Close the top of a hand-held ultrasonic head and anchor its cable. Depths are from the housing's top face, with which the cap must end flush.

The housing's bore is Ø27 for 13 mm, then narrows over 1 mm to Ø26.2. Four M3 set screws come in through its wall at depth 10.5; they are 4 long and must end flush with its Ø31.75 outside. A cable gland with an M12 × 1.5 thread, 8 long, screws in on the axis. An O-ring, 23.5 × 1.5, has to keep splashes out.

Inside, the cable's screen ends in a tag under an M3 × 5 screw, reached from below. The cap carries that ground on to the housing through the set screws. Opposite that tag a switch reaches into the bore from depth 21, so stay above 20.

Someone will tug the cable with 50 N. Quantity: 1,500 a year.

The cap is part of the ground path, so it is 6061 aluminium left bare: an anodised skin would insulate it. It is turned from bar.

It is Ø26.9 at the top and Ø26.1 below, 0.1 under the housing's bores, with a cone between them. Cone lands on cone, and that alone sets the top flush. The housing's cone also leads the O-ring in without cutting it.

Two grooves have their floors at Ø23.8. The upper, 3.2 wide at depth 10.5, takes the set screws: 4 mm from there ends flush outside. They hold by the groove's wall as well as by friction, so a 50 N tug is 12.5 N on each. The lower, 2 wide at depth 16, leaves the O-ring 1.2 of its 1.5, a 20% squeeze.

The M12 thread runs right through. An M3 hole at radius 9, tapped 6 deep from below, holds the tag. Total length is 18.5.

The model, in FreeCAD:

```python
"""Converter cap. Flush in the housing, and not anodised: it carries the ground from its tag to the set screws."""

import FreeCAD as App
import Part
from FreeCAD import Vector

HOUSING_D = 31.75
CAP_SCREW_DOWN = 10.5
HOUSING_BORE = 26.2
CAP_BORE, CAP_SEAT, CAP_CONE, CAP_PLAY, CAP_H = 27, 13, 1, 0.1, 18.5  # the cone stops the cap flush and leads its O-ring in
CAP_D, SPIGOT_D = CAP_BORE - CAP_PLAY, HOUSING_BORE - CAP_PLAY
CAP_GROOVE_D, CAP_GROOVE_W, EARTH_R, EARTH_DEEP = 23.8, 3.2, 9, 6
SEAL_DOWN = 16
SEAL_W = 2
CAP_GROOVES = [(CAP_SCREW_DOWN, CAP_GROOVE_W), (SEAL_DOWN, SEAL_W)]  # middle and width: for the set screws, for the O-ring
GLAND_THREAD = 12
BREAK = 0.3


def rims(part, d, z):
    """The round edges of that diameter at that height."""
    return [e for e in part.Edges if isinstance(e.Curve, Part.Circle) and abs(e.Curve.Radius - d / 2) < 1e-3 and abs(e.Curve.Center.z - z) < 1e-3]


def tapped(thread, drill, thread_deep, drill_deep):
    """A blind tapped hole, up from z = 0."""
    hole = Part.makeCylinder(thread / 2, thread_deep)
    core = Part.makeCylinder(drill / 2, drill_deep - thread_deep, Vector(0, 0, thread_deep))
    tip = Part.makeCone(drill / 2, 0, 0.18 * drill, Vector(0, 0, drill_deep))
    return hole.multiFuse([core, tip]).removeSplitter()


CAP_CONE_DOWN = CAP_SEAT + CAP_CONE * CAP_PLAY / (CAP_BORE - HOUSING_BORE)


def ring(outside, bore, height):
    return Part.makeCylinder(outside / 2, height).cut(Part.makeCylinder(bore / 2, height))


head = Part.makeCylinder(CAP_D / 2, CAP_CONE_DOWN, Vector(0, 0, -CAP_CONE_DOWN))
cone = Part.makeCone(SPIGOT_D / 2, CAP_D / 2, CAP_CONE, Vector(0, 0, -CAP_CONE_DOWN - CAP_CONE))
spigot = Part.makeCylinder(SPIGOT_D / 2, CAP_H - CAP_CONE_DOWN - CAP_CONE, Vector(0, 0, -CAP_H))
part = head.multiFuse([cone, spigot]).removeSplitter()
part = part.makeChamfer(BREAK, rims(part, CAP_D, 0) + rims(part, SPIGOT_D, -CAP_H))
part = part.cut(Part.makeCylinder(GLAND_THREAD / 2, CAP_H, Vector(0, 0, -CAP_H)))
for down, width in CAP_GROOVES:
    part = part.cut(ring(HOUSING_D, CAP_GROOVE_D, width).translated(Vector(0, 0, -down - width / 2)))
part = part.cut(tapped(3, 2.5, EARTH_DEEP, EARTH_DEEP + 2).translated(Vector(EARTH_R, 0, -CAP_H)))

result = part
Part.show(result)
```
